This part bends a wearer's knuckle by air: +105 kPa closes it, -55 kPa opens it. The range is 0 to 70°, with 0.079 N m needed closing at 70° and 0.049 N m opening at 0°.

Datum is the air way's axis. The knuckle's pivot lies 16 mm below it, and the rigid mounts on either side have their faces 12 mm from the pivot, so the gap is 24 mm when straight. In each mount a rigid PVC stem waits, 8.5 mm at its root and 8.4 mm after 6.5 mm; a 0.8 mm nose then narrows to 7.6 mm and ends 1 mm outside the mount's face. A flange stands 6.3 mm inside the mount's face, with a key on its underside 1.6 mm wide and 0.8 mm long. Around the stem there is 9.8 mm of room. Cloth lies 9 mm below the axis, and the next finger's chain is 20.5 mm to the side.

About 110,000 cycles a year; build 100,000 parts.

Torque sets the diameter. Folds of 16 mm crest and 10 mm root give about 121 mm² mid-wall, so 0.105 MPa x 121 mm² x 16 mm = 0.20 N m before the folds' own spring and their arching under pressure are taken off. I estimate 0.080 N m is left at 70°, hardly any margin, so it needs a test. So does life.

To halve the flexing I mould the part bent at 35°, mid-range, with 33 mm between its necks along the axis. The eight folds are 4.3 mm deep on top and 1.7 mm underneath, because the top travels furthest.

The material is polyether TPU, 85 Shore A, with a 0.6 mm wall. Injection moulding on a loose core sizes the wall and both 8 mm neck bores, which stretch on to the stems and are solvent-welded. The core has to be worked out through a neck by hand. Thick shoulders of 10.8 mm hold the end folds square, and a notch under each neck fits the key.

CAD program (CadQuery, mm):

```python
"""Knuckle bellows."""

import math
import cadquery as cq

bellows_sizes = {"Knuckle bellows": (8, 33), "Middle bellows": (9, 33), "End bellows": (7, 25)}
rest_bends = {"Knuckle bellows": 35, "Middle bellows": 40, "End bellows": 40}
root_rounds = {"Knuckle bellows": 0.8, "Middle bellows": 0.6, "End bellows": 0.4}
bellows_wall = 0.6
crest_d, root_d, crest_round = 16, 10, 0.8
crest_rise, root_sink = 0.5, 0.8  # off the air way: the folds are deepest on top, where the stroke is longest
neck_bore, shoulder_d, shoulder_len, throat_round = 8, 10.8, 1, 1.2  # the thick shoulders hold the end folds square
neck_d = neck_bore + 2 * bellows_wall
key_w, key_len = 1.6, 0.8
tongue_t = 1.4
mount_len = 14
lead_in = 0.3
play = 0.1


def bend_radius(kind):
    return bellows_sizes[kind][1] / math.radians(rest_bends[kind])


def along(kind, s):
    """The frame s along the centre line of a bellows; straight before and after its folds."""
    radius, on = bend_radius(kind), min(max(s, 0), bellows_sizes[kind][1])
    turn = cq.Location((0, 0, 0), (0, 1, 0), math.degrees(on / radius))
    return cq.Location((0, 0, -radius)) * turn * cq.Location((s - on, 0, radius))


def apex(kind):
    """The middle of a bellows, which is its origin."""
    return along(kind, bellows_sizes[kind][1] / 2)


neck_len = (mount_len - tongue_t) / 2


def in_bellows(kind, s):
    return apex(kind).inverse * along(kind, s)


def fold_line(kind, inside, up, beyond):
    """The top (1) or the underside (-1) of a bellows, with necks so long: single corners, and five points on each round. Straight flanks join them."""
    (folds, length), root_round, skin = bellows_sizes[kind], root_rounds[kind], bellows_wall * inside

    def at(s, radius):
        return cq.Vector((in_bellows(kind, s) * cq.Location((0, 0, up * radius))).toTuple()[0])

    def outward(angle):
        return cq.Vector(math.cos(angle), 0, up * math.sin(angle))

    if inside:
        first = (neck_bore / 2 + throat_round, -throat_round)
        neck = [(-beyond, neck_bore / 2)]
    else:
        first = (shoulder_d / 2 + root_round, -root_round)
        neck = [(-beyond, neck_d / 2), (0, neck_d / 2), (lead_in, shoulder_d / 2)]
    crest = (crest_d / 2 + up * crest_rise - crest_round, crest_round - skin)
    root = (root_d / 2 - up * root_sink + root_round, -root_round - skin)
    step = (length - 2 * shoulder_len) / (2 * folds)
    rounds = [
        (at(shoulder_len + k * step, out), radius)
        for k, (out, radius) in enumerate([first, *[crest, root] * (folds - 1), crest, first])
    ]
    flanks = [
        math.acos((r - q) / (b - a).Length) + math.atan2(up * (b - a).z, (b - a).x)
        for (a, r), (b, q) in zip(rounds, rounds[1:])
    ]
    normals = [
        math.radians(90 + up * rest_bends[kind] / 2),
        *flanks,
        math.radians(90 - up * rest_bends[kind] / 2),
    ]
    arcs = [
        [centre + outward(a + (b - a) * k / 4) * radius for k in range(5)]
        for (centre, radius), a, b in zip(rounds, normals, normals[1:])
    ]
    return [
        *[[at(s, radius)] for s, radius in neck],
        *arcs,
        *[[at(length - s, radius)] for s, radius in neck[::-1]],
    ]


def ring(top, low):
    """The circle across a bellows from a point on its top to one on its underside."""
    plane = cq.Plane((top + low) * 0.5, low - top, cq.Vector(0, 1, 0).cross(top - low))
    circle = cq.Wire.makeCircle((top - low).Length / 2, cq.Vector(0, 0, 0), cq.Vector(0, 0, 1))
    return circle.moved(cq.Location(plane))


def loft_sides(rings, ruled=False):
    """The faces of a loft without its flat ends."""
    return [face for face in cq.Solid.makeLoft(rings, ruled).Faces() if face.geomType() != "PLANE"]


def bellows_body(kind, inside, beyond):
    """What the outside or the inside of a bellows encloses."""
    top_line, low_line = fold_line(kind, inside, 1, beyond), fold_line(kind, inside, -1, beyond)
    rings = [[ring(top, low) for top, low in zip(*runs)] for runs in zip(top_line, low_line)]
    faces = [cq.Face.makeFromWires(rings[0][0]), cq.Face.makeFromWires(rings[-1][0])]
    for a, b in zip(rings, rings[1:]):
        faces += loft_sides([a[-1], b[0]], ruled=True)
    for run in rings:
        if len(run) > 1:
            faces += loft_sides(run)
    return cq.Solid.makeSolid(cq.Shell.makeShell(faces))


def neck_ends(kind):
    """The middles of the two end faces, x pointing out."""
    end = in_bellows(kind, bellows_sizes[kind][1] + neck_len)
    return [cq.Location((0, 0, 0), (0, 0, 1), turn) * end for turn in (0, 180)]


def key_notch():
    """In the underside of a neck's end."""
    return (
        cq.Workplane("XY")
        .box(2 * (key_len + play), key_w + play, neck_d / 2)
        .translate((0, 0, -neck_d / 2))
    )


def make_bellows(kind):
    bellows = cq.Workplane(obj=bellows_body(kind, False, neck_len))
    bellows = bellows.cut(cq.Workplane(obj=bellows_body(kind, True, neck_len + 1)))
    for end in neck_ends(kind):
        bellows = bellows.cut(cq.Workplane(obj=key_notch().val().moved(end)))
    return bellows


result = make_bellows("Knuckle bellows")
```
